- Touch-sensing front of a round floor robot; 100,000 a year.
- Datum: robot's centre on the floor, +x to the tail, z up.
- Covers the front half at radius 170, from z 23 to just under the deck rim at z 80.7. Chassis wall behind: radius 163, up to z 30.
- Rides on three spigots, 6.4 diameter, z 64 to 66.4, at (-149, 0) and (-30, ±151). It slides 3 mm, and swings about the front one until one end is fully back and the other still out.
- Light barriers at (-140, ±62), slots 3.6 wide along x, z 52 to 60; they trip at 1.4 mm.
- Springs of 4.8 inside diameter push at y ±14, z 33.2; chassis seats at x -151.7, fitted length 14.8.
- Infrared windows 11 x 22 at z 53, at 105.5, 164.5 and 195.5 degrees.
- Survives 20 N at the front, z 53.

At this volume one ABS moulding can carry the wall, guides, flags and spring seats. The wall is 2 mm with 0.5° of draft. A lip turned in at the top stiffens it and carries three tongues, 2 mm thick, that lie on the pillars.

The front slot is 9.4 x 6.8 mm: spigot plus 3 mm of travel, and 0.2 mm of play each side. The swing is 3 / (2 x 151) = 0.0099 rad. At the side pillars, 119 mm further back, that is 1.2 mm each way, so their windows are 8.8 mm wide.

The slot ends are the stops: 20 N / (6.4 x 2) = 1.6 MPa. A rib runs from the wall to the front tongue and takes a knock straight there.

In a flank knock one flag moves 1.5 + 62 x 0.0099 = 2.1 mm and the other 0.9 mm, so only one barrier trips. Tapered 4.2 mm pegs centre the springs. The window holes flare outward, so straight slides can leave them.

The part in FreeCAD (millimetres):

```python
"""Bumper."""

import math
import FreeCAD as App
import Part
from FreeCAD import Vector

WALL, THIN, DRAFT, SHELL_DRAFT, FULL_DRAFT = 2.0, 1.8, 0.6, 0.5, 1.2
PLAY = 0.2
PILLAR_Z = 64
SPIGOT_D = 6.4
GUIDE_PILLARS = [(-149, 0), (-30, 151), (-30, -151)]
BUMPER_R, BUMPER_Z, BUMPER_TOP, BUMPER_LIP_R, BUMPER_END, BUMPER_TRAVEL = 170, 23, 80.4, 160, 88.6, 3
BUMPER_SWING = BUMPER_TRAVEL / (2 * GUIDE_PILLARS[1][1])  # radians about the front pillar, until one end is back and the other still out
BUMPER_SIDE = BUMPER_SWING * (GUIDE_PILLARS[1][0] - GUIDE_PILLARS[0][0])
HANGER_R = 162
WINDOW_ANGLES, WINDOW_Z, WINDOW_W, WINDOW_H = (195.5, 164.5, 105.5), 53, 11, 22
BUMPER_SPRING_Y = 14
BUMPER_SPRING_Z = 33.2
BUMPER_SEAT_X = -166.5
FLAG_X = -140
FLAG_Y = 62
FLAG_Z = 50
FLAG_TOP = 64.2
SIDES = (-1, 1)  # left, right
ALONG_X = Vector(1, 0, 0)


def lean(height, draft=DRAFT):
    """How far a drafted wall moves over this height."""
    return height * math.tan(math.radians(draft))


def rect(x0, x1, y0, y1, z):
    return Part.makePolygon([Vector(x0, y0, z), Vector(x1, y0, z), Vector(x1, y1, z), Vector(x0, y1, z), Vector(x0, y0, z)])


def outline(corners):
    """A polygon (r, z); a third number rounds its corner."""
    points = [Vector(c[0], 0, c[1]) for c in corners]
    ends, edges = [], []
    for k, corner in enumerate(corners):
        at = points[k]
        if len(corner) == 2:
            ends.append((at, at))
            continue
        r = corner[2]
        a = (points[k - 1] - at).normalize()
        b = (points[(k + 1) % len(points)] - at).normalize()
        half = a.getAngle(b) / 2
        first, last = at + a * (r / math.tan(half)), at + b * (r / math.tan(half))
        middle = at + (a + b).normalize() * (r / math.sin(half) - r)
        edges.append(Part.Arc(first, middle, last).toShape())
        ends.append((first, last))
    for k in range(len(ends)):
        edges.append(Part.LineSegment(ends[k - 1][1], ends[k][0]).toShape())
    return Part.Face(Part.Wire(Part.sortEdges(edges)[0]))


def slot(x, z0, z1, r):
    """An upright slot across the x axis."""
    return Part.Wire([
        Part.Arc(Vector(x, r, z1), Vector(x, 0, z1 + r), Vector(x, -r, z1)).toShape(),
        Part.LineSegment(Vector(x, -r, z1), Vector(x, -r, z0)).toShape(),
        Part.Arc(Vector(x, -r, z0), Vector(x, 0, z0 - r), Vector(x, r, z0)).toShape(),
        Part.LineSegment(Vector(x, r, z0), Vector(x, r, z1)).toShape(),
    ])


def prism(x0, x1, y0, y1, start, end, draft=DRAFT):
    """The rectangle drawn along z from start to end, narrowing by the draft on its way."""
    d = lean(abs(end - start), draft)
    return Part.makeLoft([rect(x0, x1, y0, y1, start), rect(x0 + d, x1 - d, y0 + d, y1 - d, end)], True, True)


def swept(profile, start=0, arc=360):
    """A profile (r, z) turned about z."""
    solid = outline(profile).revolve(Vector(0, 0, 0), Vector(0, 0, 1), arc)
    return solid.rotated(Vector(0, 0, 0), Vector(0, 0, 1), start) if start else solid


def bumper_r(z):
    return BUMPER_R - lean(z - BUMPER_Z, SHELL_DRAFT)


def window_holes():
    """Flared, so that a straight slide leaves each."""
    x0, x1 = BUMPER_R - 3.2, BUMPER_R + 1
    z0, z1 = WINDOW_Z - (WINDOW_H - WINDOW_W) / 2, WINDOW_Z + (WINDOW_H - WINDOW_W) / 2
    r = WINDOW_W / 2 - 0.15
    hole = Part.makeLoft([slot(x0, z0, z1, r), slot(x1, z0, z1, r + lean(x1 - x0, 17))], True, True)
    return [hole.rotated(Vector(0, 0, 0), Vector(0, 0, 1), a) for a in WINDOW_ANGLES]


def tongue_plans():
    """The bumper's three tongues, which ride on the chassis' pillars."""
    return [(-170, -143.6, -9, 9), (-38.6, -24.4, -170, -144.9), (-38.6, -24.4, 144.9, 170)]


def make_bumper():
    lip_z, tongue_z = BUMPER_TOP - THIN, PILLAR_Z + 0.2
    part = swept([(BUMPER_R, BUMPER_Z), (bumper_r(BUMPER_TOP), BUMPER_TOP, 3.5), (BUMPER_LIP_R, BUMPER_TOP), (BUMPER_LIP_R, lip_z),
                  (bumper_r(lip_z) - WALL, lip_z - 0.3, 1.6), (BUMPER_R - WALL, BUMPER_Z)], BUMPER_END, 360 - 2 * BUMPER_END)
    part = part.cut(window_holes())

    # Tongues hung from the lip. The front one runs in a slot, the side ones in windows, so that the bumper also swings; their ends are the stops
    disc = Part.makeCylinder(HANGER_R, WALL, Vector(0, 0, tongue_z))
    tongues = [prism(*plan, tongue_z, tongue_z + WALL, 0).common(disc) for plan in tongue_plans()]
    hanger = swept([(HANGER_R, tongue_z), (HANGER_R + 0.2, lip_z + 0.1), (BUMPER_LIP_R, lip_z + 0.1), (BUMPER_LIP_R, lip_z), (BUMPER_LIP_R - 0.2, tongue_z)])
    hangers = [hanger.common(prism(*plan, tongue_z, BUMPER_TOP, -FULL_DRAFT)) for plan in tongue_plans()]
    stay = swept([(HANGER_R - 0.5, tongue_z), (BUMPER_R - 1.5, tongue_z), (BUMPER_R - 1.8, lip_z - 1), (BUMPER_R - 3, lip_z + 0.5), (HANGER_R - 0.5, lip_z + 0.5)])
    stay = stay.common(prism(-175, -150, -0.7, 0.7, BUMPER_TOP, tongue_z - 1))  # takes a knock straight to the front tongue
    part = part.fuse(tongues + hangers + [stay]).removeSplitter()

    r = SPIGOT_D / 2
    slots = []
    for (x, y), side in zip(GUIDE_PILLARS, (PLAY, BUMPER_SIDE, BUMPER_SIDE)):
        box = Part.makeBox(BUMPER_TRAVEL + 2 * r, 2 * (r + side), WALL, Vector(x - BUMPER_TRAVEL - r, y - r - side, tongue_z))
        slots.append(box.makeFillet(2, [e for e in box.Edges if e.BoundBox.ZLength > WALL / 2]))
    part = part.cut(slots)

    # Flags for the two light barriers, which break at 1.4: a knock on one flank moves its flag by 2.1 and the other by 0.9. Seats and pegs of the two springs
    web = swept([(BUMPER_LIP_R, lip_z + 0.5), (BUMPER_LIP_R, FLAG_TOP), (150, FLAG_TOP), (150, FLAG_Z + 4), (BUMPER_R - 1.3, FLAG_Z + 4), (BUMPER_R - 1.8, lip_z - 1), (BUMPER_R - 3, lip_z + 0.5)])
    flags = [web.common(prism(-170, FLAG_X - 0.9, s * FLAG_Y - 0.9, s * FLAG_Y + 0.9, BUMPER_TOP, FLAG_Z)) for s in SIDES]
    seats = [Part.makeCylinder(3.5, 1.7, Vector(BUMPER_SEAT_X - 1.7, s * BUMPER_SPRING_Y, BUMPER_SPRING_Z), ALONG_X) for s in SIDES]
    pegs = [Part.makeCone(2.1, 2.1 - lean(4, 5), 4, Vector(BUMPER_SEAT_X, s * BUMPER_SPRING_Y, BUMPER_SPRING_Z), ALONG_X) for s in SIDES]
    return part.fuse(flags + seats + pegs).removeSplitter()


result = make_bumper()
Part.show(result)
```
